- Covers the front half of a warehouse robot; 1,000 a year.
- Datum: floor under the axle; x rearward, z up.
- Chassis below z 46: 622 wide, nose at x -458, bowed R570.
- M5 supports: (-98, ±250, 207) and (-409, ±55, 205).
- Tyres: radius 80, y 265 to 313, fixed to this half.
- The rear cover's edge at the seam starts at z 164, above its arch: 3.5 behind the axle there, 2.9 at z 232, 4.2 at z 267. It swings ±3.7° about z 168.
- A lift carrier, radius 229 with a 53 mm lobe about (-235, 61), rises through the top.
- Scanner at x -399: hanger 72 wide, beam at z 228, free view ahead. Range sensor below: 52 x 16, z 172.
- Windows: two button panels 130 x 49, z 147, 15.9° off the nose (the one toward +y has a scallop of R55 in the middle of its lower edge, 3 deep); camera 46 x 42, z 106; side stops 48 round, x -145, z 153; corner lights 15 x 96, z 114.

With eight windows, two wheel arches and a sunken scanner well, a moulding in ABS beats a formed sheet that would need each opening routed. The wall is about 3 mm. It leans 2 degrees, which is also its draft, and slides form the side windows.

The nose ends at z 217, 11 below the beam. Behind it a well goes down to z 208, with a mouth 78 by 76 for the scanner's hanger.

Round the lift a tower rises to z 267, its opening 5 mm wider than the carrier all round, lobe included. The arches are bored to a radius of 84: 4 mm from the tyre is enough, since both belong to the same half.

The arch cuts away the open end below z 164, so the seam runs from there to the tower's top. It is tightest at z 232, where each cover stops 2.9 mm short of the axle, which makes a 5.75 mm seam. That lies 64 above the hinge, so the swing closes 64 x tan 3.7° = 4.14 of it and leaves 1.6. At the top, 99 above the hinge, it closes 6.4 of 8.3 and leaves 1.9. Screw holes take pressed steel sleeves, so the plastic isn't crushed.

The part in CadQuery (millimetres):

```python
"""Front shell."""

import math
import cadquery as cq

BODY_X, BODY_Y, BOW_R, CORNER_R = 458, 311, 570, 100  # plan at the shell's foot
SHELL_Z, SHELL_T, LEAN = 46, 3, 2
SEAM = 4.5  # the sloping line of each open end stands so far from the axle at z 46; the arch cuts the wall away below z 164
SEAM_LEAN = 0.5
SEAM_TOP = 4.2  # above the deck it opens again, as the hinge swings the tower's halves together
DECK_FRONT, DECK_REAR, SWEEP_FROM, SWEEP_TO = 210, 230, -75, 88
SHOULDER = [(312, (464, 571, 101, 176), (459, 571, 101, 197)),
            (298, (415, 590, 92, 196), (445, 557, 87, 217)),
            (283, (310, 700, 70, DECK_FRONT), (430, 542, 72, DECK_REAR))]
TOWER_Y, TOWER_FRONT, TOWER_KNEE, TOWER_R, TOWER_FOOT, TOWER_LEAN = 243, -308, -118, 286, 170, 1.2
TOWER_TOP, TOWER_MOUTH = 267, 234
NOSE_X, NOSE_Y, NOSE_TOP = -439, 69, 217
WELL_X, WELL_SIZE, WELL_Z, WELL_MOUTH, SCANNER_X = -388.5, (92, 128), 208, (78, 76), -399
ARCH_R, ARCH_BORE, ARCH_Y = 100, 84, 316
FACET_Y, FACET_Z, SLOT_Y, SLOT_Z, SLOT_EYE = 66, 157, 31, 161, (52, 16)
PANEL_TURN = 15.9
PANEL_Z = 147
PANEL_W = 130
PANEL_H = 49
RELIEF_R = 55
RELIEF_DEEP = 3
BEZEL_Z = 106
BEZEL_W = 46
BEZEL_H = 42
CUP_X = -145
CUP_Z = 153
CUP_D = 48
FRONT_LIGHT_TURN, FRONT_LIGHT_Z, FRONT_LIGHT_W, FRONT_LIGHT_H = 49, 114, 15, 96
DECK_SCREW_X, DECK_SCREW_Y, WELL_SCREW_X, WELL_SCREW_Y = 98, 250, -409, 55
SLEEVE_D = 7.5  # a steel sleeve under each shell screw takes its clamping force
WHEEL_R = 80
CAST_DRAFT = 2
MODULE = 2.5
CARRIER_R = 229
LOBE_R = 53
RING_TEETH = 174
PINION_TEETH = 20
PINION_R = MODULE * (RING_TEETH + PINION_TEETH) / 2
PINION_TURN = 7 * 360 / RING_TEETH  # it stands seven teeth to the right of the nose, so that its motor lies across the middle
SIDES = (-1, 1)


def tan(degrees):
    return math.tan(math.radians(degrees))


def drafted(outline, z0, z1, draft=CAST_DRAFT):
    """An outline at z0, drawn to z1 and narrowing on the way."""
    body = cq.Workplane("XY").add(outline).toPending().extrude(abs(z1 - z0), taper=draft)
    if z1 < z0:
        body = body.mirror("XY")
    return body.translate((0, 0, z0))


def rounded(w, h, r, centre=(0, 0)):
    x, y = centre
    if 2 * r < min(w, h):
        corners = [cq.Vector(x + i * w / 2, y + j * h / 2, 0) for i, j in ((-1, -1), (1, -1), (1, 1), (-1, 1))]
        outline = cq.Wire.makePolygon(corners, close=True)
        return outline.fillet2D(r, outline.Vertices())
    return cq.Wire.makeCircle(r, cq.Vector(x, y, 0), cq.Vector(0, 0, 1))


def bowed(half_x, half_y, bow, corner):
    """A plan with straight sides, bowed ends and round corners."""
    x = half_x - bow + math.sqrt(bow ** 2 - half_y ** 2)
    outline = (cq.Workplane("XY")
               .moveTo(-x, half_y)
               .threePointArc((-half_x, 0), (-x, -half_y))
               .lineTo(x, -half_y)
               .threePointArc((half_x, 0), (x, half_y))
               .close().val())
    return outline.fillet2D(corner, outline.Vertices())


def corner_centre(half_x, half_y, bow, corner):
    return half_x - bow + math.sqrt((bow - corner) ** 2 - (half_y - corner) ** 2), half_y - corner


def leaning(z):
    """How far the wall has leant in at that height."""
    return (z - SHELL_Z) * tan(LEAN)


def wall(inset, z0, z1):
    """All that lies inside the leaning wall, less inset, between two heights."""
    i = inset + leaning(z0)
    return drafted(bowed(BODY_X - i, BODY_Y - i, BOW_R - i, CORNER_R - i), z0, z1, LEAN)


CORNER_X, CORNER_Y = corner_centre(BODY_X, BODY_Y, BOW_R, CORNER_R)


def shoulder_line(half_y, front, rear, inset=0.0, drop=0.0):
    """One line round the shoulder, as its edges in front, its sweep on each side, and its edges behind."""
    y, ends = half_y - inset, []
    for end, (half_x, bow, corner, z), x in ((-1, front, SWEEP_FROM), (1, rear, SWEEP_TO)):
        half_x, bow, corner, z = half_x - inset, bow - inset, corner - inset, z - drop
        cx, cy = corner_centre(half_x, y, bow, corner)
        turn = math.asin(cy / (bow - corner))

        def place(a, side):
            return cq.Vector(end * (cx + corner * math.cos(a)), side * (cy + corner * math.sin(a)), z)

        a, b, c = math.pi / 2, (turn + math.pi / 2) / 2, turn
        ends.append([cq.Edge.makeLine(cq.Vector(x, end * -y, z), place(a, -end)),
                     cq.Edge.makeThreePointArc(place(a, -end), place(b, -end), place(c, -end)),
                     cq.Edge.makeThreePointArc(place(c, -end), cq.Vector(end * half_x, 0, z), place(c, end)),
                     cq.Edge.makeThreePointArc(place(c, end), place(b, end), place(a, end)),
                     cq.Edge.makeLine(place(a, end), cq.Vector(x, end * y, z))])
    low, high, third = front[3] - drop, rear[3] - drop, (SWEEP_TO - SWEEP_FROM) / 3
    sweeps = [cq.Edge.makeBezier([cq.Vector(SWEEP_FROM + k * third, side * y, (low, high)[k // 2]) for k in range(4)])
              for side in SIDES]
    return ends[0], sweeps, ends[1]


def roof(inset=0.0, drop=0.0):
    """All that lies under the shoulder and the deck."""
    half_y, front, rear = SHOULDER[0]
    foot = shoulder_line(half_y + 8, (front[0] + 8, front[1] + 8, front[2] + 8, 0),
                         (rear[0] + 8, rear[1] + 8, rear[2] + 8, 0))
    lines = [foot, *(shoulder_line(*row, inset, drop) for row in SHOULDER)]
    wires = [cq.Wire.assembleEdges([*front, sweeps[0], *rear, sweeps[1]]) for front, sweeps, rear in lines]
    front, sweeps, rear = lines[-1]
    decks = [cq.Face.makeFromWires(cq.Wire.assembleEdges(
        [*edges, cq.Edge.makeLine(edges[-1].endPoint(), edges[0].startPoint())])) for edges in (front, rear)]
    # The shoulder's lines are not flat, so the lofts have no end faces
    faces = [cq.Face.makeFromWires(wires[0]),
             *cq.Solid.makeLoft(wires[:2], True).Faces(),
             *cq.Solid.makeLoft(wires[1:]).Faces(),
             *decks, cq.Face.makeRuledSurface(*sweeps)]
    return cq.Solid.makeSolid(cq.Shell.makeShell(faces)).fix()


def tower_plan(inset):
    """The tower round the lift, and the nose that runs from it to the scanner."""
    back = math.sqrt(TOWER_R ** 2 - TOWER_Y ** 2)
    outline = (cq.Workplane("XY")
               .moveTo(back, TOWER_Y)
               .lineTo(TOWER_KNEE, TOWER_Y)
               .lineTo(NOSE_X, NOSE_Y)
               .lineTo(NOSE_X, -NOSE_Y)
               .lineTo(TOWER_KNEE, -TOWER_Y)
               .lineTo(back, -TOWER_Y)
               .threePointArc((TOWER_R, 0), (back, TOWER_Y))
               .close().val())
    outline = outline.fillet2D(12, outline.Vertices())
    return outline.offset2D(-inset)[0] if inset else outline


def ahead_of_tower(inset, z):
    """The room above z in front of the tower."""
    x = TOWER_FRONT + inset
    return (cq.Workplane("XZ")
            .polyline([(-500, z), (x, z), (x + 100 * tan(TOWER_LEAN), z + 100), (-500, z + 100)]).close()
            .extrude(TOWER_Y, both=True))


SLOT_BACK = NOSE_X + 4.2  # inside of the wall behind the slot


def skin():
    """Both shells as one solid: wall, shoulder, deck, tower, nose with its well, and wheel arches."""
    tower = drafted(tower_plan(0), TOWER_FOOT, TOWER_TOP, TOWER_LEAN).cut(ahead_of_tower(0, NOSE_TOP))
    arch = (cq.Workplane("XY", origin=(0, 0, WHEEL_R))
            .moveTo(ARCH_R, ARCH_Y - 11)
            .threePointArc((ARCH_R - 3.5, ARCH_Y - 3), (ARCH_R - 11, ARCH_Y))
            .lineTo(ARCH_BORE - 2, ARCH_Y - 1)
            .lineTo(ARCH_BORE - 2, ARCH_Y - 20)
            .lineTo(ARCH_R, ARCH_Y - 20)
            .close()
            .revolve(360, (0, 0, 0), (0, 1, 0)))
    below = cq.Workplane("XY", origin=(0, 0, SHELL_Z - 200)).box(1200, 900, 200, centered=(True, True, False))
    return (wall(0, SHELL_Z, TOWER_TOP)
            .intersect(cq.Workplane(obj=roof()))
            .union(tower)
            .cut(drafted(rounded(*WELL_SIZE, 8, (WELL_X, 0)), NOSE_TOP, WELL_Z))
            .union(arch)
            .union(arch.mirror("XZ"))
            .cut(below))


def room():
    """What the shells enclose."""
    tower = (drafted(tower_plan(SHELL_T), TOWER_FOOT, TOWER_TOP - SHELL_T, TOWER_LEAN)
             .cut(ahead_of_tower(SHELL_T - 0.6, NOSE_TOP - SHELL_T)))
    return (wall(SHELL_T, SHELL_Z - 1, TOWER_TOP)
            .intersect(cq.Workplane(obj=roof(1.2, SHELL_T)))
            .union(tower)
            .cut(drafted(rounded(WELL_SIZE[0] + 26, WELL_SIZE[1] + 6, 11, (WELL_X - 10, 0)), NOSE_TOP, WELL_Z - SHELL_T))
            .cut(drafted(rounded(40, 2 * (SLOT_Y + SHELL_T), 3, (SLOT_BACK - 20, 0)), WELL_Z, SLOT_Z - SHELL_T, 1)))


def arch_hollow(side):
    """The inside of a wheel arch."""
    r = ARCH_R - SHELL_T
    return (cq.Workplane("XY", origin=(0, 0, WHEEL_R))
            .moveTo(r, side * (ARCH_Y - 11))
            .threePointArc((r - 2.6, side * (ARCH_Y - 5.4)), (r - 8, side * (ARCH_Y - 3.3)))
            .lineTo(0, side * (ARCH_Y + 1))
            .lineTo(0, side * (ARCH_Y - 16))
            .lineTo(r + 0.2, side * (ARCH_Y - 16))
            .close()
            .revolve(360, (0, 0, 0), (0, 1, 0)))


def beyond_seam():
    """All that lies past the shell's open end."""
    top = TOWER_TOP + 100

    def x(z):
        return (z - SHELL_Z) * tan(SEAM_LEAN) - SEAM

    return (cq.Workplane("XZ")
            .polyline([(x(-50), -50), (x(top), top), (600, top), (600, -50)]).close()
            .extrude(500, both=True))


def seam_flare():
    """What a shell gives up at its open end, above the deck."""
    x = SEAM - (DECK_REAR + 2 - SHELL_Z) * tan(SEAM_LEAN)
    return (cq.Workplane("XZ")
            .polyline([(0, DECK_REAR + 2), (-x, DECK_REAR + 2), (-SEAM_TOP, TOWER_TOP + 1), (0, TOWER_TOP + 1)]).close()
            .extrude(TOWER_Y + 1, both=True))


def looking(x, y, z, turn):
    a = math.radians(turn)
    return cq.Plane(origin=(x, y, z), xDir=(-math.sin(a), math.cos(a), 0), normal=(math.cos(a), math.sin(a), 0))


PANEL_AT = {side: looking(BOW_R - BODY_X, 0, PANEL_Z, 180 - side * PANEL_TURN) for side in SIDES}
BEZEL_AT = looking(BOW_R - BODY_X, 0, BEZEL_Z, 180)
CUP_AT = {side: looking(CUP_X, 0, CUP_Z, side * 90) for side in SIDES}
FRONT_LIGHT_AT = {side: looking(-CORNER_X, side * CORNER_Y, FRONT_LIGHT_Z, 180 - side * FRONT_LIGHT_TURN) for side in SIDES}
PANEL = (BOW_R, PANEL_Z, PANEL_W, PANEL_H, 8)
RIGHT_PANEL = (*PANEL, RELIEF_DEEP)
BEZEL = (BOW_R, BEZEL_Z, BEZEL_W, BEZEL_H, 7)
CUP = (BODY_Y, CUP_Z, CUP_D, CUP_D, CUP_D / 2)
FRONT_LIGHT = (CORNER_R, FRONT_LIGHT_Z, FRONT_LIGHT_W, FRONT_LIGHT_H, FRONT_LIGHT_W / 2 - 0.5)
WINDOWS = [(BEZEL_AT, BEZEL), (PANEL_AT[-1], PANEL), (PANEL_AT[1], RIGHT_PANEL),
           *((where[side], size) for where, size in ((CUP_AT, CUP), (FRONT_LIGHT_AT, FRONT_LIGHT)) for side in SIDES)]
DECK_SCREWS = ([(-DECK_SCREW_X, side * DECK_SCREW_Y, DECK_FRONT) for side in SIDES]
               + [(WELL_SCREW_X, side * WELL_SCREW_Y, WELL_Z) for side in SIDES])
SLOT_EYE_Z = SLOT_Z + 3 + SLOT_EYE[1] / 2


def window_outline(size, grow, stretch=0):
    """stretch: how much wider it is on one side."""
    _, _, w, h, r, *scallops = size
    mid = stretch / 2
    if not scallops:
        return rounded(w + abs(stretch) + 2 * grow, h + 2 * grow, r + grow, (mid, 0))
    # The scallop hangs below the lower edge and runs into it by a fillet on each side
    half_w, half_h = (w + abs(stretch)) / 2 + grow, h / 2 + grow
    relief, blend, cy = RELIEF_R + grow, RELIEF_R / 2 - grow, RELIEF_R - h / 2 - scallops[0]
    fall = cy + half_h + blend
    foot = math.sqrt((relief + blend) ** 2 - fall ** 2)
    part = relief / (relief + blend)
    x, y = foot * part, cy - fall * part
    outline = (cq.Workplane("XY")
               .moveTo(mid - half_w, -half_h)
               .lineTo(mid - foot, -half_h)
               .tangentArcPoint((mid - x, y), relative=False)
               .threePointArc((mid, cy - relief), (mid + x, y))
               .tangentArcPoint((mid + foot, -half_h), relative=False)
               .lineTo(mid + half_w, -half_h)
               .lineTo(mid + half_w, half_h)
               .lineTo(mid - half_w, half_h)
               .close().val())
    corners = [v for v in outline.Vertices() if abs(v.X - mid) > half_w - 1]
    return outline.fillet2D(r + grow, corners)


def slide_way(place):
    """The axis, x or y, along which a window's slide leaves the mould."""
    out = place.zDir
    return cq.Vector(round(out.x / math.sqrt(2)), round(out.y / math.sqrt(2)), 0)


def skin_at(size):
    return size[0] - leaning(size[1])


def opening(place, size, reach=16):
    """A window through the wall."""
    # One edge is bevelled along the slide's way
    way, draft = slide_way(place), reach * tan(1)
    shift = reach * way.dot(place.xDir) / way.dot(place.zDir)
    inner = math.sqrt((skin_at(size) - SHELL_T) ** 2 - (size[2] / 2) ** 2) - 0.3
    sections = [outline.moved(cq.Location((0, 0, z), (1, 0, 0), -LEAN))
                for z, outline in ((inner, window_outline(size, 0)),
                                   (inner + reach, window_outline(size, draft, shift)))]
    return cq.Workplane(obj=cq.Solid.makeLoft(sections, True).moved(cq.Location(place)))


def carrier_plan(inset):
    """The carrier's outline, with the lobe for the pinion."""
    big, small, blend = CARRIER_R - inset, LOBE_R - inset, 12 + inset
    x = ((small + blend) ** 2 - (big + blend) ** 2 - PINION_R ** 2) / (2 * PINION_R)
    centre, lobe = cq.Vector(x, math.sqrt((big + blend) ** 2 - x ** 2), 0), cq.Vector(-PINION_R, 0, 0)
    a, b = centre.normalized() * big, lobe + (centre - lobe).normalized() * small
    outline = (cq.Workplane("XY")
               .moveTo(a.x, -a.y)
               .threePointArc((big, 0), (a.x, a.y))
               .tangentArcPoint((b.x, b.y), relative=False)
               .threePointArc((-PINION_R - small, 0), (b.x, -b.y))
               .tangentArcPoint((a.x, -a.y), relative=False)
               .close().val())
    return outline.rotate(cq.Vector(0, 0, 0), cq.Vector(0, 0, 1), -PINION_TURN)


def shell_blank():
    """A shell before it is hollowed: its half of the skin with every opening."""
    blank = skin().cut(beyond_seam()).cut(seam_flare())
    blank = blank.cut(drafted(carrier_plan(CARRIER_R - TOWER_MOUTH), TOWER_TOP - 8, TOWER_TOP + 1, 0))
    bore = cq.Workplane("XZ", origin=(0, -290, WHEEL_R)).circle(ARCH_BORE).extrude(40)
    blank = blank.cut(bore).cut(bore.mirror("XZ"))
    for place, size in WINDOWS:
        blank = blank.cut(opening(place, size))
    for x, y, z in DECK_SCREWS:
        blank = blank.cut(cq.Workplane("XY", origin=(x, y, z - 5)).circle((SLEEVE_D - 0.08) / 2).extrude(6))
    blank = blank.cut(drafted(rounded(*WELL_MOUTH, 4, (SCANNER_X + 7, 0)), WELL_Z - 6, WELL_Z + 1, 0))
    facet = (drafted(rounded(60, 2 * FACET_Y, 1, (NOSE_X - 32, 0)), WELL_Z, FACET_Z, 1)
             .cut(wall(1, FACET_Z - 5, NOSE_TOP)))
    slot = drafted(rounded(40, 2 * SLOT_Y, 1, (NOSE_X - 19.6, 0)), WELL_Z, SLOT_Z, 1)
    eye = (cq.Workplane("YZ", origin=(NOSE_X - 3, 0, SLOT_EYE_Z))
           .rect(*SLOT_EYE)
           .extrude(SLOT_BACK - NOSE_X + 6)
           .edges("|X").fillet(4))
    return blank.cut(facet).cut(slot).cut(eye)


result = shell_blank().cut(room())
for side in SIDES:
    result = result.cut(arch_hollow(side))
```
